This part seals against smooth, flat work and lifts it by vacuum, 0.6 bar below atmosphere, for a small robot. It is held by a hollow metal spigot. Measured down from the spigot's flat seat, 8 mm across flats, a 4.4 mm shank runs to 3.5 mm; there a square-backed barb of 6 mm begins, tapering to 3.8 mm at its end, 5.8 mm down. The part may reach at most 13 mm below the seat. The work may be tilted by 5 degrees or 1.5 mm out in height, and offers a clear patch 20 mm across, hit within 0.5 mm. The part must hold 9.2 N, stay on the spigot under a 20 N pull, take a 10 N landing and keep the metal off the work. Users change it by hand, in air with oil mist and ozone; 50,000 are needed a year.

Ozone and oil mist together point to chloroprene, here at 55 Shore A and compression moulded in two plates.

Holding 9.2 N at 0.06 N/mm² needs a 14.0 mm sealed circle. The lip is 17 mm across, and laid flat it spreads to 18.8 mm at most, which fits the patch. Its edge is 0.5 mm thick so that the mould fills. A thicker ring above a 6 degree sealing band resists being dragged inward. The hollow is 2 mm deep at the floor's edge, which sets the stroke.

The 3.8 mm collar bore stretches 16% over the shank and seals. The collar is 3.8 mm long, so it sits squeezed by 0.3 mm between barb and seat. A 5.6 mm pocket hugs the barb, and its ledge has a 0.3 mm root radius so that no tear starts there. A 30 degree ramp leads to the 4.4 mm throat, which stretches 27% over the mould's core as the cup is stripped.

At 11.8 mm high, the cup keeps the barb about 4 mm off the work at full stroke.

The model, in FreeCAD:

```python
"""Cup, drawn as moulded. The rim lies on z = 0 and the neck points up; the spigot's seat meets its top, at z = CUP_H."""

from math import radians, sin, tan

import FreeCAD as App
import Part
from FreeCAD import Vector

LIP_D = 17.0
RIM_H = 0.5
RIM_LAND = 0.25  # flat that first touches the work and seals, right out to the lip's diameter
SEAL_D = 14.0  # a shallow sealing band runs in to here; the thick ring above it keeps the rim from being dragged inward
SEAL_ANGLE = 6
SEAL_R = 3.0  # the seal rolls over this blend as the lip flattens
CONE_H = 3.3  # rim plane to the lip's root
NECK_D = 9.2
CUP_H = 11.8
ROOT_R = 0.3
NECK_EDGE_R = 0.6
STROKE = 2.0  # rim plane to the edge of the floor, which stops on the work
FLOOR_D = 8.0  # leaves a lip wall of 1.5 at the root, which the vacuum alone bends through 1.7 of the stroke
FLOOR_DISH = 0.3  # keeps the floor open to the vacuum at full stroke
FLOOR_R = 2.0
THROAT_D = 4.4  # stretches 27 % over the pocket's core as the cup is stripped
COLLAR_D = 3.8  # stretched 16 % over the shank, which is the seal
COLLAR_L = 3.8  # long enough not to roll over the barb
COLLAR_LEAD = 0.4  # guides the barb in
POCKET_D = 5.6  # hugs the barb; its core leaves through the throat, away from the ledge that the barb hooks under
POCKET_H = 2.3
POCKET_ANGLE = 30  # the ramp from pocket to throat, which slides over the core
LEDGE_ROOT_R = 0.3  # no notch for a tear to start from
LEDGE_EDGE_R = 0.2
INNER_R = 0.5
POCKET_TOP = CUP_H - COLLAR_L
POCKET_FLOOR = POCKET_TOP - POCKET_H
POCKET_RAMP_L = (POCKET_D - THROAT_D) / 2 / tan(radians(POCKET_ANGLE))
LAND_D = LIP_D - 2 * RIM_LAND
SEAL_H = (LAND_D - SEAL_D) / 2 * tan(radians(SEAL_ANGLE))
FLOOR_TOP = STROKE + FLOOR_DISH


def rounded_face(corners):
    """A face in the XZ plane through (radius, height, fillet radius) corners; a fillet radius of 0 keeps the corner sharp."""
    points = [Vector(x, 0, z) for x, z, _ in corners]
    bends = []
    for i, (_, _, r) in enumerate(corners):
        point = points[i]
        if r == 0:
            bends.append((point,))
            continue
        back = (points[i - 1] - point).normalize()
        ahead = (points[(i + 1) % len(points)] - point).normalize()
        half = back.getAngle(ahead) / 2
        middle = (back + ahead).normalize() * (r / sin(half) - r)
        bends.append((point + back * (r / tan(half)), point + middle, point + ahead * (r / tan(half))))
    edges = []
    for i, bend in enumerate(bends):
        edges.append(Part.LineSegment(bends[i - 1][-1], bend[0]).toShape())
        if len(bend) == 3:
            edges.append(Part.Arc(*bend).toShape())
    return Part.Face(Part.Wire(edges))


# Lip and neck
outside = [
    (LIP_D / 2, 0, 0),
    (LIP_D / 2, RIM_H, 0),
    (NECK_D / 2, CONE_H, ROOT_R),
    (NECK_D / 2, CUP_H, NECK_EDGE_R),
]
# Hollow under the lip: sealing band, cone and floor
hollow = [
    (LAND_D / 2, 0, 0),
    (SEAL_D / 2, SEAL_H, SEAL_R),
    (FLOOR_D / 2, STROKE, FLOOR_R),
    (THROAT_D / 2, FLOOR_TOP, INNER_R),
]
# Throat, pocket for the barb, and the collar's bore with its lead-in
seat = [
    (THROAT_D / 2, POCKET_FLOOR, INNER_R),
    (POCKET_D / 2, POCKET_FLOOR + POCKET_RAMP_L, INNER_R),
    (POCKET_D / 2, POCKET_TOP, LEDGE_ROOT_R),
    (COLLAR_D / 2, POCKET_TOP, LEDGE_EDGE_R),
    (COLLAR_D / 2, CUP_H - COLLAR_LEAD, 0),
    (COLLAR_D / 2 + COLLAR_LEAD, CUP_H, 0),
]

# Up the outside and back down the inside
section = rounded_face(outside + (hollow + seat)[::-1])
cup = section.revolve(Vector(0, 0, 0), Vector(0, 0, 1), 360)

result = cup
Part.show(result)
```
